Upright fin for the tail of an 18 g flapping toy bird. It steadies the flight and carries a rudder that the child bends by hand.

Measured back from the tailplane's root, and up from its top face:
- The tailplane is foam, 1.5 mm thick, with a slot 2 mm wide and 12 mm long centred at 36 mm. It ends at 49 mm on the centreline.
- Ahead of 0 the tail's mount is in the way.
- The rudder is 2 mm thick. Its hinge line starts at 48.75 mm, leans back 19° and is about 27 mm long. A metal strip 4 mm wide, glued to one face of both pieces 13 mm up the hinge, joins them.
- The fin must stand square without a jig and survive rough landings.
- It sits far behind the balance point, so it must be very light.
- 200,000 a year.

Mass this far back costs balance, so the fin is cut from foam sheet on a steel-rule die, with nothing else done to it. At 2 mm thick it fills the slot's width and lies level with the rudder, so the strip can be glued flat across both.

The foot runs from the root to 48 mm, just short of the tailplane's end. The rear edge leans back 9 mm over its 26 mm height, which is the hinge's 19°, and leaves an even gap where the strip bends. From there the top slopes down to 2.5 mm at the front, which keeps the area near the rudder and gives grass little to catch on.

A tab 11.6 mm long and 1.5 mm deep drops into the slot. It sets the fin's place and ends flush with the tailplane's underside, and glue along the foot holds it upright. The top corner is rounded by 0.5 mm.

The part in build123d (millimetres):

```python
"""Fin. Drawn flat: x runs back, y up."""

from build123d import *

TAIL_T = 1.5
FIN_T, FIN_H, FIN_FOOT, FIN_NOSE, FIN_TOP = 2, 26, 48, 2.5, 57
FIN_TAB_Y, FIN_TAB_L = 36, 12
KEY_PLAY = 0.4

with BuildPart() as fin:
    with BuildSketch():
        Polygon((0, 0), (FIN_FOOT, 0), (FIN_TOP, FIN_H), (0, FIN_NOSE), align=None)
        fillet(vertices().sort_by(Axis.Y)[-1], 0.5)
        with Locations((FIN_TAB_Y, 0)):
            Rectangle(FIN_TAB_L - KEY_PLAY, TAIL_T, align=(Align.CENTER, Align.MAX))
    extrude(amount=FIN_T / 2, both=True)

result = fin.part
```
